For a hand cart used on docks and rough ground, design the wheel that goes inside a 44-406 cycle tyre with an inner tube at 2 bar. The tube has a car valve, which needs an 8.5 mm hole. The wheel turns on two ball bearings, 17 x 35 x 10 mm, on a journal 54.5 mm long, with the tyre centred between them. It carries 680 N, and on side slopes another 235 N across the tread. It must stand salt water without paint. 6,000 are needed a year.

At 6,000 a year a mould pays, and one moulding replaces a rim, spokes and hub. Glass-filled nylon, PA6-GF30, doesn't rust.

The rim has a 406 mm bead seat, 7 mm flanges and a 4.2 mm wall. Its bed is undercut between the flanges, so four slides form it.

Seven spokes are cross-shaped: a 3.5 mm web with a 3.8 mm rib. The side load bends them most at the hub, so the ribs are 50 mm deep there and 24 mm at the rim. Ribs and thin rings in place of a solid hub keep the walls even, which limits sink and warping.

The hub is 54 mm long, which leaves 0.5 mm on the journal. Its bearing seats are 0.24 mm under size for a press fit, and the ribs' inner ends form the shoulders. The plastic enters at the centre, and drilling the 20 mm hub hole removes the sprue.

The part in CadQuery (millimetres):

```python
"""Wheel."""

import math
import cadquery as cq

BEAD_SEAT_D = 406
RIM_D, RIM_W, RIM_INSIDE, RIM_WALL, WEB_D = 420, 33.5, 25, 4.2, 358
WELL_D, WELL_W, WELL_R = 396, 10, 3
SPOKES = 7
SPOKE_W = (38, 25)
WEB_T = 3.5
WINDOW_R = 16
SPOKE_RIB_T, SPOKE_RIB_H, ROOT_R, DRAFT = 3.8, (25, 12), 1, 1
HUB_L, HUB_D, HUB_WALL = 54, 58, 3
BEARING_D = 35
BEARING_W = 10
HUB_BORE = 29
HUB_HOLE = 20
BEARING_GRIP = 0.24
VALVE_HOLE = 8.5


def wheel_moulding():
    """Rim, seven cross-shaped spokes and a double hub, parted at z = 0."""
    seat, well, tip, face, inside = BEAD_SEAT_D / 2, WELL_D / 2, RIM_D / 2, RIM_W / 2, RIM_INSIDE / 2
    end, lean = HUB_L / 2, HUB_L / 2 * math.tan(math.radians(DRAFT * 0.6))
    bearing, ring = (BEARING_D - BEARING_GRIP) / 2, HUB_D / 2

    draft = math.tan(math.radians(DRAFT))
    half = [
        (SPOKE_RIB_T, 0),
        (SPOKE_RIB_T, WEB_T / 2),
        (SPOKE_RIB_T / 2 - WEB_T / 2 * draft, WEB_T / 2),
        (SPOKE_RIB_T / 2 - end * draft, end),
    ]
    rib = (
        cq.Workplane("YZ", origin=(HUB_BORE / 2, 0, 0))
        .polyline(half + [(-y, z) for y, z in reversed(half)])
        .close()
        .extrude(seat - HUB_BORE / 2)
        .edges("|X")
        .filter(lambda e: abs(e.Center().y) < SPOKE_RIB_T / 2 and 0.1 < e.Center().z < WEB_T)
        .fillet(ROOT_R)
    )
    # it runs on into the bore, as a shoulder for the bearing
    high, low = SPOKE_RIB_H
    shoulder = end - BEARING_W
    rib = rib.intersect(
        cq.Workplane("XZ")
        .polyline([
            (HUB_BORE / 2, 0),
            (well - 2, 0),
            (well - 2, WELL_W / 2 + 1),
            (seat - 2, low - 1),
            (seat - 2, low),
            (ring, high),
            (bearing + 1, high),
            (bearing + 1, shoulder),
            (HUB_BORE / 2 + lean, shoulder),
        ])
        .close()
        .extrude(SPOKE_RIB_T, both=True)
    )
    ribs = (
        cq.Workplane("XY")
        .polarArray(0, 180 / SPOKES, 360, SPOKES)
        .eachpoint(lambda loc: rib.val().moved(loc))
    )

    # a window lies between the tapered sides of two spokes
    taper = math.atan((SPOKE_W[0] - SPOKE_W[1]) / WEB_D)
    side = math.pi / SPOKES + taper
    offset = SPOKE_W[0] / 2 * math.cos(taper)
    corner_angle = side - math.asin(offset / (WEB_D / 2))
    x, y = WEB_D / 2 * math.cos(corner_angle), WEB_D / 2 * math.sin(corner_angle)
    window = (
        cq.Workplane("XY")
        .moveTo(offset / math.sin(side), 0)
        .lineTo(x, -y)
        .threePointArc((WEB_D / 2, 0), (x, y))
        .close()
        .extrude(WEB_T / 2)
        .edges("|Z").edges("<X").fillet(4)
        .edges("|Z").edges(">X").fillet(WINDOW_R)
    )
    windows = (
        cq.Workplane("XY")
        .polarArray(0, 0, 360, SPOKES)
        .eachpoint(lambda loc: window.val().moved(loc))
    )
    web = cq.Workplane("XY").circle(well - 2).extrude(WEB_T / 2).cut(windows)

    under, flat = well - RIM_WALL, WELL_W / 2
    corners = [(well, flat), (seat - RIM_WALL + 0.2, face), (seat - RIM_WALL, inside - 0.5), (under, flat + 2)]
    points = [
        (well, 0),
        corners[0],
        (seat, inside - 3.5),
        (seat, inside),
        (tip, inside + 0.4),
        (tip, face),
        *corners[1:],
        (under, WEB_T / 2),
        (under - 5, WEB_T / 2),
        (under - 5, 0),
    ]
    section = cq.Sketch().polygon([*points, points[0]])
    for corner in corners:
        section = section.reset().vertices(cq.selectors.NearestToPointSelector((*corner, 0))).fillet(WELL_R)
    for root in ((seat, inside), (under, WEB_T / 2)):
        section = section.reset().vertices(cq.selectors.NearestToPointSelector((*root, 0))).fillet(WELL_R / 2)
    rim = cq.Workplane("XZ").placeSketch(section.reset()).revolve(360, (0, 0, 0), (0, 1, 0))

    hub = (
        cq.Workplane("XZ")
        .polyline([
            (bearing - lean, 0),
            (bearing + HUB_WALL + lean, 0),
            (bearing + HUB_WALL, end),
            (bearing, end),
            (bearing, end - BEARING_W),
        ])
        .close()
        .polyline([
            (ring - HUB_WALL - lean, 0),
            (ring + lean, 0),
            (ring, end),
            (ring - HUB_WALL, end),
        ])
        .close()
        .revolve(360, (0, 0, 0), (0, 1, 0))
    )
    return web.union(rim).union(hub).union(ribs).mirror("XY", union=True)


# drilling the hub hole takes off the sprue
hub_hole = cq.Workplane("XY").circle(HUB_HOLE / 2).extrude(HUB_L, both=True)
valve_hole = cq.Workplane("YZ", origin=(WELL_D / 2, 0, 0)).circle(VALVE_HOLE / 2).extrude(20, both=True)

result = wheel_moulding().cut(hub_hole).cut(valve_hole)
```
